Roof brackets grip a busbar housing 150 mm wide and 62 mm high; this is its lower half, 2,120 mm long, 4,000 a year, for halls at 35 °C. Inside stand supports 133 mm wide that reach 30 mm below the middle plane, and along each side the upper half lays a 1 mm flange, ending 73.5 mm from the centreline, which must be joined for good and conduct earth; hooks of a tap-off box on either half, 14 mm wide, catch 32.5 mm behind the broad face it sits on, reach in to 69.5 mm and pull this seam with up to 125 N each. From the joint end, 56 x 128 mm outlet plates pass through at 435, 935, 1,435 and 1,935 mm; M5 cover screws enter at 20, 2,047 and 2,100 mm and 4.2 mm comb screws at 38 and 2,082 mm, 36 mm either side of centre; an M5 earth-strap screw enters at 100 mm, 46 mm off centre. On both sides, the hooks of a box on this half stand 32 and 200 mm from its outlet's middle, toward the joint end.

The section is constant over 2,120 mm, so I roll-form it from galvanised coil, with windows, holes and notches punched while the strip is flat. The sheet is 1 mm, which is what remains between the 30 mm supports and the 31 mm half-height.

The sides reach full width in a bead next to the broad face. Toward the middle plane they step in to 68 mm from the centreline, which leaves the supports 0.5 mm a side and the hooks 1.5 mm behind the seam. There the sheet turns out again, and its lip is rolled round the upper half's flange. The fold ends at 75 mm, within the brackets' 150 mm. It also stands 2 mm past the middle plane, 33 mm from this half's broad face, and the hooks of a box on this half catch at 32.5 mm: an unbroken fold fouls them by 0.5 mm and the box can't latch. So the lips have 16 notches, 18 mm wide, one at each hook, that take away the lip beyond 73.5 mm from the centreline. There the hooks take the upper half's flange, at 32 mm, with 0.5 mm to spare. Seams and earth points are masked from the paint so that they conduct.

Windows of 56.6 x 128.6 mm give the plates 0.3 mm all round. One millimetre holds little more than one M5 thread, so the cover screws get clinch nuts in 6.4 mm holes.

CAD program (CadQuery, mm):

```python
"""Lower shell. Its lips are rolled shut over the upper shell's flanges: a lock seam.

Drawn upside down, with its broad face up. x counts from the far end; the joint end is at x = LENGTH.
"""

import cadquery as cq

SIDES = (-1, 1)
LENGTH, HALF_W, HALF_H, SHEET = 2120, 75, 31, 1
WAIST, BEAD, BEVEL, HEM = 68, 8.5, 1.5, 4
COVER_HOLE_X, COMB_X, TRAY_HOLE_X, HOLE_Y = 20, 38, 73, 36
CLINCH = {4: (5.4, 7.9, 2), 5: (6.4, 8.7, 2)}  # hole, body, height
BOND_X = 100
BOND_Y = 46
TOP_OUTLETS = [185 + 500 * n for n in range(4)]  # the upper shell's from the joint end, the lower shell's from the far end
PAD_L = 56
PAD_W = 128
DECK = 28
CLAMP_X, HOOK_X = 32, 200  # a tap-off box's hooks, from its outlet's middle toward the joint end
NOTCH_L = 18  # the hooks are 14 wide


def strip(points, t, r):
    """The section of a bent sheet along its middle line, with the inside radius r."""
    points, normal = [cq.Vector(*p) for p in points], cq.Vector(0, 0, t / 2)
    start = points[0] + (points[1] - points[0]).normalized().cross(normal)
    section = cq.Workplane("YZ").moveTo(start.x, start.y)
    for line in (points, points[::-1]):  # out along one face, back along the other
        ways = [(b - a).normalized() for a, b in zip(line, line[1:])]
        for corner, a, b in zip(line[1:], ways, ways[1:]):
            setback = (r + t / 2) * (a - b).Length / (a + b).Length
            flat = corner - a * setback + a.cross(normal)
            last = corner + b * setback + b.cross(normal)
            section = section.lineTo(flat.x, flat.y).tangentArcPoint((last.x, last.y), relative=False)
        for end in (line[-1] + ways[-1].cross(normal), line[-1] - ways[-1].cross(normal)):
            section = section.lineTo(end.x, end.y)
    return section.close()


def both_ends(x, ys=(-HOLE_Y, HOLE_Y)):
    return [(u, y) for u in (x, LENGTH - x) for y in ys]


def shell_line(edge):
    """The middle line of a shell's section; edge is the outer end of its seam."""
    y, z, waist = HALF_W - SHEET / 2, HALF_H - SHEET / 2, WAIST - SHEET / 2
    half = [(WAIST, z), (y, z - BEVEL), (y, z - BEAD), (waist, z - BEAD - (y - waist)), (waist, SHEET / 2), *edge]
    return [(-u, v) for u, v in reversed(half)] + half


SEAM_Y = HALF_W - 1.5 * SHEET
PLAIN_EDGE = [(SEAM_Y, SHEET / 2)]
SHELL_WINDOW = (PAD_L + 0.6, PAD_W + 0.6, 2)


def cover_nuts(lower):
    """The lower shell's far end has a second row, for the long end of the next length's cover."""
    return both_ends(COVER_HOLE_X) + [(TRAY_HOLE_X, HOLE_Y * s) for s in SIDES] * lower


def shell_holes(lower):
    """(x, y, d) for the cover nuts, a 4 mm hole on the centreline at each end, the comb screws and, in the lower shell, the earth strap."""
    rows = (
        (cover_nuts(lower), CLINCH[5][0]),
        (both_ends(COVER_HOLE_X, [0]), 4),
        (both_ends(COMB_X), 4.5),
        ([(LENGTH - BOND_X, BOND_Y)] * lower, 5.5),
    )
    return [(x, y, d) for places, d in rows for x, y in places]


def shell(edge, lower):
    length, width, radius = SHELL_WINDOW
    windows = (
        cq.Workplane("XY", origin=(0, 0, DECK))
        .pushPoints([(x, 0) for x in TOP_OUTLETS])
        .rect(length, width)
        .extrude(HALF_H - DECK)
        .edges("|Z")
        .fillet(radius)
    )
    holes = cq.Workplane("XY", origin=(0, 0, DECK))
    for x, y, d in shell_holes(lower):
        holes = holes.moveTo(x, y).circle(d / 2)
    holes = holes.extrude(HALF_H - DECK)
    return strip(shell_line(edge), SHEET, SHEET).extrude(LENGTH).cut(windows).cut(holes)


# The lip would stand in the way of the hooks of a box on this shell; here they take the upper shell's flange
notches = (
    cq.Workplane("XY", origin=(0, 0, -3 * SHEET))
    .pushPoints([(x + hook, SEAM_Y) for x in TOP_OUTLETS for hook in (CLAMP_X, HOOK_X)])
    .rect(NOTCH_L, 3 * HEM)
    .extrude(5 * SHEET)
)

hem = (
    cq.Workplane("YZ")
    .moveTo(SEAM_Y - HEM, -2 * SHEET)
    .lineTo(SEAM_Y, -2 * SHEET)
    .threePointArc((HALF_W, -SHEET / 2), (SEAM_Y, SHEET))
    .lineTo(SEAM_Y, 0)
    .threePointArc((SEAM_Y + SHEET / 2, -SHEET / 2), (SEAM_Y, -SHEET))
    .lineTo(SEAM_Y - HEM, -SHEET)
    .close()
    .extrude(LENGTH)
    .cut(notches)
)

result = shell(PLAIN_EDGE, True).union(hem).union(hem.mirror("XZ"))
```
